We split the piston of a 20 mm bore air cylinder so that a whole magnet ring can go inside. You have the rear half. Take z = 0 under the M6 nut, positive towards the front half.

The nut clamps with 4.2 kN. The front half offers a 9.8 mm hub at z = 2.6, which must take that load, and a flat rim at z = 4.3. Between these heights lie the magnet, 16 × 10 × 1.5 mm, and outside it a slit plastic guide ring, 17.82 mm inside and 1.6 mm wide, which your part carries and keeps in. The rod's stud is 5.97 mm.

At the rear stop a cushion ring, 13 to 16.3 mm in diameter, meets z = 0 with up to 1.6 kN. Cover metal outside 16.4 mm then lies at z = 0.9, and must not be touched for another 1.1 mm.

Quantity: 5,000 a year, −20 to 80 °C.

The rim has to start at z = 0.9 + 1.1 = 2.0 mm, so a 15.8 mm boss, 2 mm long, stands in front of it and goes into the cover to meet the cushion. Its root is filled with a 0.3 mm chamfer.

Next comes a 19.5 mm land, 0.6 mm thick, which keeps the guide ring in. The ring sits on a 17.8 mm rim held within 0.01 mm, because this diameter sets the piston's side play. The rim ends at z = 4.1, 0.2 mm short of the front half, so the clamp goes through the hub alone.

Inside, a 16.2 mm pocket gives the magnet 0.1 mm all round and 0.2 mm in height. The floor is 2.6 mm thick. At the stop it shears round the hub at 1,600 / (π × 9.8 × 2.6) = 20 MPa; bending is higher and should be tested.

It is 6061-T6, turned complete from the bar in one chucking.

The part in build123d (millimetres):

```python
"""Piston cap. z = 0 lies under the nut; the rim round the magnet points to +z."""

from build123d import *

STROKE = 60
BODY_L = 37 + STROKE
COVER_T = 12
BARREL_L = BODY_L - 2 * COVER_T
LEAD_IN = 0.3
SPIGOT_L = 2.2
CUSHION_TRAVEL = 1.1  # from the piston to the spigot as the cushion is touched
BOSS_D = 15.8  # a solid boss on each side of the piston enters the cushion's seat and takes the blow
CORE_BOSS_L = 0.9
CAP_BOSS_L = 2
PISTON_L = BARREL_L - STROKE - 2 * (SPIGOT_L + CUSHION_TRAVEL)  # at its rim
PISTON_D = 19.5
PISTON_LAND = 0.8  # on each side of the seal
PISTON_GROOVE_W = 2.5
PISTON_GROOVE_Z = CORE_BOSS_L + PISTON_LAND
MAGNET_D = 16
MAGNET_T = 1.5
MAGNET_PLAY = 0.2  # on each diameter and on the thickness
CORE_RIM_L = PISTON_GROOVE_Z + PISTON_GROOVE_W + PISTON_LAND
CORE_L = CORE_RIM_L + MAGNET_T + MAGNET_PLAY
CAP_RIM_D = 17.8
CAP_RIM_L = 1.5  # clear of the core, so that the hub takes the nut's load
CAP_LAND = 0.6  # keeps the guide ring in
CAP_L = CAP_BOSS_L + CAP_LAND + CAP_RIM_L
CLAMP_L = CORE_BOSS_L + PISTON_L + CAP_BOSS_L  # from the rod's shoulder to the nut
CAP_FLOOR_T = CLAMP_L - CORE_L
ROD_THREAD = 6  # inside at the front, outside at the rear
UP = (Align.CENTER, Align.CENTER, Align.MIN)


def rims(part, d, z):
    """The circular edges of that diameter at that height."""
    return part.edges().filter_by(GeomType.CIRCLE).filter_by(lambda e: abs(2 * e.radius - d) < 1e-3 and abs(e.arc_center.Z - z) < 1e-3)


pocket_d = MAGNET_D + MAGNET_PLAY
with BuildPart() as cap:
    Cylinder(BOSS_D / 2, CAP_BOSS_L, align=UP)
    with Locations((0, 0, CAP_BOSS_L)):
        Cylinder(PISTON_D / 2, CAP_LAND, align=UP)
        Cylinder(CAP_RIM_D / 2, CAP_LAND + CAP_RIM_L, align=UP)
    chamfer(rims(cap, BOSS_D, CAP_BOSS_L), LEAD_IN)  # fills the boss's root
    with Locations((0, 0, CAP_L)):
        CounterBoreHole(ROD_THREAD / 2, pocket_d / 2, CAP_L - CAP_FLOOR_T, CAP_L)
    chamfer(rims(cap, CAP_RIM_D, CAP_L) + rims(cap, pocket_d, CAP_L) + rims(cap, ROD_THREAD, CAP_FLOOR_T), LEAD_IN)

result = cap.part
```
